A flat gearbox drives the brush roller of a robot vacuum. Its case is open on one side; this part closes it. The datum is the roller's axis in the plane of the case's rim; z points out of the box.

- Roller gear at (0, 0): acetal, with a 3.9 mm stub that reaches z 1.5 and needs a bearing.
- Two fixed 2 mm steel pins, pressed into the case, end at z 1.0: at (1.6, 18.5) for the idler and (−2.0, 31.9) for the first gear. Their free ends need support.
- The roller gear, idler and first gear end at z −0.5 and want 0.15 mm of end play.
- The motor's pinion turns at (−16.0, 31.9).
- The case's rim is 1.6 mm thick. Its outer edge runs like a taut band round four circles: radius 11.6 about the roller gear, 13.1 about the idler, 13.8 about the first gear and 13.4 about the pinion.
- Screws, 2.2 mm, pass through at (15.8, 17) and (−20.6, 11).
- In a jam the idler's pin brings about 20 N to this side.
- Nothing may stand higher than z 3.8, screw heads (1.8 mm) included. Hair and grit must stay out.
- 30,000 a year.

This lid is also a bearing plate, so its material has to carry an acetal stub as well as keep dirt out. Nylon does both, and the roller gear needs no separate bush: its stub runs in a 4.1 mm hole. Right through the plate, that hole would let fine hair and grit in by the 0.1 mm gap round the stub. So it ends blind at z 1.8, under a 7 mm boss that rises to z 2.8, 1 mm below the limit. The stub's end comes out to z 1.65 at most, with its play, and stays 0.15 mm clear of the hole's end.

The plate is 1.6 mm thick and follows the gears' outline. Low rings stand 0.35 mm into the box round each driven gear's axis, which leaves the gears their 0.15 mm of play and keeps their flat faces off the plate.

The pins enter stepped seats 2.05 mm wide, loose enough to close the lid by hand. About 1.35 mm of pin is held, so 20 N presses with 20 / (2 × 1.35) = 7.4 MPa. Beyond each pin's end the seat narrows to a 1.2 mm vent, so the pin can't work its way out.

Two 2.5 mm holes pass the screws. Everything lies along one pull, so the mould needs no slide.

The part in FreeCAD (millimetres):

```python
"""Roller cover. Here the roller's axis stands at (0, 17) and the case's rim at z = 11.5; z points out of the box."""

import math
import FreeCAD as App
import Part
from FreeCAD import Vector

DRAFT = 0.6
SMALL_CLEAR = 2.5
SMALL_BOSS = 4.6


def toward(start, distance, angle):
    return start[0] + distance * math.cos(math.radians(angle)), start[1] + distance * math.sin(math.radians(angle))


def heading(start, end):
    return math.degrees(math.atan2(end[1] - start[1], end[0] - start[0]))


def hull(circles, z):
    """The face that a taut band makes round circles (centre, radius), at height z."""
    outermost = [max(circles, key=lambda c: c[0][0] * math.cos(t) + c[0][1] * math.sin(t) + c[1]) for t in (math.radians(k + 0.3) for k in range(360))]
    ring = [c for c, before in zip(outermost, outermost[-1:] + outermost) if c != before]
    leaves = [heading(a[0], b[0]) - math.degrees(math.acos((a[1] - b[1]) / math.dist(a[0], b[0]))) for a, b in zip(ring, ring[1:] + ring[:1])]
    edges = []
    for k, (circle, following) in enumerate(zip(ring, ring[1:] + ring[:1])):
        sweep = (leaves[k] - leaves[k - 1]) % 360
        start, middle, end = (Vector(*toward(*circle, leaves[k] - sweep * part), z) for part in (1, 0.5, 0))
        edges.append(Part.Arc(start, middle, end).toShape())
        edges.append(Part.LineSegment(end, Vector(*toward(*following, leaves[k]), z)).toShape())
    return Part.Face(Part.Wire(edges))


def grown(circles, by):
    return [(centre, radius + by) for centre, radius in circles]


def pegs(places, start, end, d):
    """Round posts, d across."""
    return [Part.makeCylinder(d / 2, abs(end - start), Vector(*place, min(start, end))) for place in places]


FINE = 0.5
COARSE = 0.6
SHIFT = 0.3
PINION_TEETH = 12
FIRST_TEETH = 44
IDLER_TEETH = 34
ROLLER_TEETH = 28
GEAR_WALL, GEARS_FROM, GEARS_LONG, CASE_DEEP = 1.6, 2, 9, 11.5  # depths from the motor's face
GEARS_TO, COVER_TOP = GEARS_FROM + GEARS_LONG, CASE_DEEP + GEAR_WALL
GEAR_PIN = 2
END_PLAY = 0.15
PIN_SPAN, PIN_VENT = (0.5, 12.5), 1.2  # a gear's pin lies between two shoulders, in case and cover
MOTOR_ROOM = 11.6


def apart(module, *teeth):
    return module * sum(teeth) / 2


def tip_radius(module, teeth, shift=-SHIFT):
    return module * (teeth / 2 + 1 + shift)


ROLLER_R = 17
ROLLER_AT = (0, ROLLER_R)
IDLER_AT = toward(ROLLER_AT, apart(COARSE, IDLER_TEETH, ROLLER_TEETH), 85)
ROLLER_FIRST_AT = toward(IDLER_AT, apart(COARSE, IDLER_TEETH, PINION_TEETH), 105)
ROLLER_MOTOR_AT = toward(ROLLER_FIRST_AT, apart(FINE, PINION_TEETH, FIRST_TEETH), 180)
ROLLER_ROOM = [(ROLLER_AT, tip_radius(COARSE, ROLLER_TEETH, SHIFT) + 0.7), (IDLER_AT, tip_radius(COARSE, IDLER_TEETH) + 0.7), (ROLLER_FIRST_AT, tip_radius(FINE, FIRST_TEETH) + 0.7), (ROLLER_MOTOR_AT, MOTOR_ROOM)]
ROLLER_SCREWS = [(15.8, 34), (-20.6, 28)]


def gear_cover(room, lugs, pins):
    plate = hull(grown(room, GEAR_WALL + 0.15), CASE_DEEP).extrude(Vector(0, 0, COVER_TOP - CASE_DEEP))
    bosses = pegs(lugs, CASE_DEEP, COVER_TOP, SMALL_BOSS + 0.6)
    bosses += pegs(pins, CASE_DEEP + 0.2, GEARS_TO + END_PLAY, 4.4)
    holes = pegs(pins, GEARS_TO, PIN_SPAN[1] + 0.1, GEAR_PIN + 0.05)
    holes += pegs(pins, GEARS_TO, COVER_TOP + 1, PIN_VENT)
    holes += pegs(lugs, GEARS_TO, COVER_TOP + 1, SMALL_CLEAR)
    return plate.multiFuse(bosses).removeSplitter().cut(holes)


cover = gear_cover(ROLLER_ROOM, ROLLER_SCREWS, [ROLLER_FIRST_AT, IDLER_AT])
boss = pegs([ROLLER_AT], CASE_DEEP + 0.2, GEARS_TO + END_PLAY, 7)[0]
# shuts the stub's bearing against hair and grit
cap_from, cap_to = COVER_TOP - 0.2, CASE_DEEP + 2.8
cap = Part.makeCone(3.5 + (cap_to - cap_from) * math.tan(math.radians(DRAFT)), 3.5, cap_to - cap_from, Vector(*ROLLER_AT, cap_from))
cover = cover.multiFuse([boss, cap])
cover = cover.cut(pegs([ROLLER_AT], GEARS_TO, CASE_DEEP + 1.8, 4.1)[0])

result = cover.removeSplitter()
Part.show(result)
```
